Design the last piece of a welding robot's wrist, to which tools are bolted.

- Datum: the reducer's output face, z = 0, on the turning axis.
- Reducer: 110 mm across, a spigot 56 mm across and 2 mm high, and twelve M4 screws on a 102 mm circle coming from behind.
- Tool face at z = 20, to ISO 9409-1-50-4-M6: 63 mm outside, 31.5 mm pilot, four M6 on a 50 mm circle, one 6 mm dowel on the same circle.
- A tube, 28 mm outside, must be held on the axis; the torch cable runs through it.
- The wrist's housing surrounds the piece with a 113 mm bore up to z = 6.
- Load: 6 kg centred 150 mm ahead of the tool face; 44 N m about the axis at peak.
- The zero position must be visible: the housing has a mark for it on its +y side.
- Spatter and dust; the seats stay bare.
- 100 a year.

The reducer and the tool standard ask for different diameters, so this is a stepped disc: a rim 110 mm across and 10 mm thick, then the 63 mm tool face. The rim turns in the housing's bore with 1.5 mm around it. Its twelve M4 threads go right through the 10 mm.

Behind, a 56 mm recess 2.5 mm deep centres the disc on the reducer's spigot, with 0.5 mm left so that the faces meet first. That leaves 17.5 mm of metal under the tool circle, enough for M6 threads 13 mm deep that don't break through. The 28 mm bore holds the tube by a press fit.

All seats are round and share one axis, so the piece is turned, then drilled from both sides. Stainless 304 keeps the bare seats from rusting and gives strong small threads. The dowel hole is reamed 0.02 mm under, so that the pin stays in. A drilled mark on the edge shows zero.

CAD program (FreeCAD, mm):

```python
"""Tool flange. Here z = 0 is the wrist's centre; the brief's datum, the reducer's output face, lies at z = 80."""

import math
import FreeCAD as App
import Part
from FreeCAD import Vector

DOWEL_GRIP = 0.02  # the hole that keeps a dowel is reamed this much under
Y, Z = Vector(0, 1, 0), Vector(0, 0, 1)
FLANGE_Z = 100
WAVE25 = dict(flange=110, out_pcd=102, l=37, n=12, m=4, spigot=56, spigot_h=2, bore=29)
WRIST = dict(wall=43)


def polar(r, angle):
    return r * math.cos(math.radians(angle)), r * math.sin(math.radians(angle))


def ring(count, pcd):
    return [polar(pcd / 2, 180 / count + 360 * k / count) for k in range(count)]


def hole(spot, way, d, depth):
    """A round cutter that enters the face at spot; way looks out of the metal."""
    return Part.makeCylinder(d / 2, depth + 1, spot + way, way * -1)


def zero_mark(spot, way):
    """It lines up with its mate across the joint at the axis's zero"""
    return hole(spot, way, 3, 2.5)


J6_FACE = WRIST["wall"] + WAVE25["l"]
TOOL = dict(d=63, pcd=50, pilot=31.5, pilot_h=4, rim=10, bore=WAVE25["bore"] - 1)  # ISO 9409-1-50-4-M6

spigot_r, flange_r = WAVE25["spigot"] / 2, WAVE25["flange"] / 2
tool_r, pilot_r, bore_r = TOOL["d"] / 2, TOOL["pilot"] / 2, TOOL["bore"] / 2
rim_z = J6_FACE + TOOL["rim"]
pilot_z = FLANGE_Z - TOOL["pilot_h"]
spigot_z = J6_FACE + WAVE25["spigot_h"] + 0.5

# (radius, height)
TOOL_PROFILE = [
    (spigot_r + 0.5, J6_FACE),
    (flange_r, J6_FACE),
    (flange_r, rim_z - 1),
    (flange_r - 1, rim_z),
    (tool_r, rim_z),
    (tool_r, FLANGE_Z - 0.5),
    (tool_r - 0.5, FLANGE_Z),
    (pilot_r + 0.5, FLANGE_Z),
    (pilot_r, FLANGE_Z - 0.5),
    (pilot_r, pilot_z),
    (bore_r, pilot_z),
    (bore_r, spigot_z),
    (spigot_r, spigot_z),
    (spigot_r, J6_FACE + 0.5),
]

# J6 output screws
TOOL_CUTS = [hole(Vector(x, y, J6_FACE), Z * -1, WAVE25["m"], TOOL["rim"]) for x, y in ring(WAVE25["n"], WAVE25["out_pcd"])]
# tool screws
TOOL_CUTS += [hole(Vector(x, y, FLANGE_Z), Z, 6, 13) for x, y in ring(4, TOOL["pcd"])]
# dowel
TOOL_CUTS.append(hole(Vector(-TOOL["pcd"] / 2, 0, FLANGE_Z), Z, 6 - DOWEL_GRIP, 9))
TOOL_CUTS.append(zero_mark(Vector(0, tool_r, FLANGE_Z - 5), Y))

points = [Vector(r, 0, z) for r, z in TOOL_PROFILE]
profile = Part.Face(Part.makePolygon(points + points[:1]))
piece = profile.revolve(Vector(0, 0, 0), Z, 360)

result = piece.cut(TOOL_CUTS)
Part.show(result)
```
